Under the front axle beam of a tow tractor, two U-bolts clamp each leaf spring. Over rough ground they could creep toward each other along the beam and lose their grip. Find a way to keep them apart.

Datum: the middle of the beam's underside, below the spring's centre. The beam is a welded-grade steel box, 70 wide, with 9 mm corner radii. The bolts are 12 mm thick and cross under the beam with their axes 66 apart along it. They lie against the underside and run straight for 26 either side of the middle. The piece takes no clamping load, only a sideways push from a bolt. Stones, water and salt get there. 120 a year, two on each axle.

A plain block between the bolts does it, welded under the beam. The bolts leave 54 mm between them, so the block is 53.6 mm long and fits with 0.2 mm at each end.

Across the beam it measures 40 mm, so it meets only the straight part of each bolt. It can be welded only along the two sides that run along the beam: at the ends, a 4 mm fillet would touch the bolts. Those two welds set the width. The beam's flat is 52 mm, which leaves 6 mm beside each side, so a 4 mm fillet ends 2 mm inside the flat. A block 50 mm wide would leave only 1 mm, and the fillet would run 3 mm onto the rounded corner.

It is 10 mm thick. The bolts' axes lie 6 mm below the beam, so the block reaches past them and a bolt cannot ride over it; it still stays 2 mm above the bolts' underside. S355 matches the beam. The shape is flat, so it is laser cut, tumbled and painted with the axle.

The part in CadQuery (millimetres):

```python
"""Spring seat. The origin is the middle of the beam's section, 50 above its underside; x runs across the beam, y along it and z up."""

import cadquery as cq

BEAM = (70, 100, 6)
U_BOLT_Y = 33

result = (
    cq.Workplane("XY", origin=(0, 0, -BEAM[1] / 2 - 10))
    .rect(40, 2 * (U_BOLT_Y - 6.2))  # leaves 6 of the beam's flat beside each side, for a 4 mm weld
    .extrude(10)
    .edges("|Z")
    .fillet(3)
)
```
